A laser cutter's service door is a thin steel leaf, 1456 x 256 x 1.5 mm, hinged along its lower edge. When it stands open and level, its weight makes 8.3 N m about the hinges, and a friction stay at one end alone holds it, so the leaf must not twist by more than 5 mm at its free edge. This part goes on the leaf's inner face, along a line 147 mm from the hinges. As the door shuts, it enters a doorway 1420 mm wide, and a partition's edge stands 24 mm behind the leaf. With two doors per machine, 40 are needed a year.

Twist decides the shape, and a closed tube resists it far better than a folded strip. I use 20 x 20 x 2 mm S235 tube, sawn to 1360 mm and welded to the leaf.

The weight is spread along the door and held at one end, so the twist is T x L / (2 x G x J). The tube's J is about 11,700 mm⁴, which gives 8300 x 1360 / (2 x 80,000 x 11,700) = 0.006 rad, or 1.5 mm at the free edge. The tube's own weight makes 2.1 of the 8.3 N m. Without it, the bare leaf has a J of only 288 mm⁴ and would still droop about 50 mm under the other 6.2 N m.

A depth of 20 mm leaves 4 mm to the partition. The length leaves 30 mm at each end of the doorway, enough for a door that hangs slightly off centre. It needs no holes, and is powder-coated together with the leaf.

The model, in FreeCAD:

```python
"""Door stiffener."""

import FreeCAD as App
import Part
from FreeCAD import Vector

TIE_WALL = 2
DOORWAY_L = 1420
STIFFENER = 20
STIFFENER_L = DOORWAY_L - 60


def both(size, middle=0):
    return middle - size / 2, middle + size / 2


def rounded(us, vs, r, span):
    """A bar along X with its four long edges rounded."""
    length = span[1] - span[0]
    bar = Part.makeBox(length, us[1] - us[0], vs[1] - vs[0], Vector(span[0], us[0], vs[0]))
    return bar.makeFillet(r, [e for e in bar.Edges if e.BoundBox.XLength > length / 2])


def box_tube(w, h, wall, span):
    outer = rounded(both(w), both(h), 1.5 * wall, span)
    inner = rounded(both(w - 2 * wall), both(h - 2 * wall), wall / 2, span)
    return outer.cut(inner)


result = box_tube(STIFFENER, STIFFENER, TIE_WALL, both(STIFFENER_L))
Part.show(result)
```
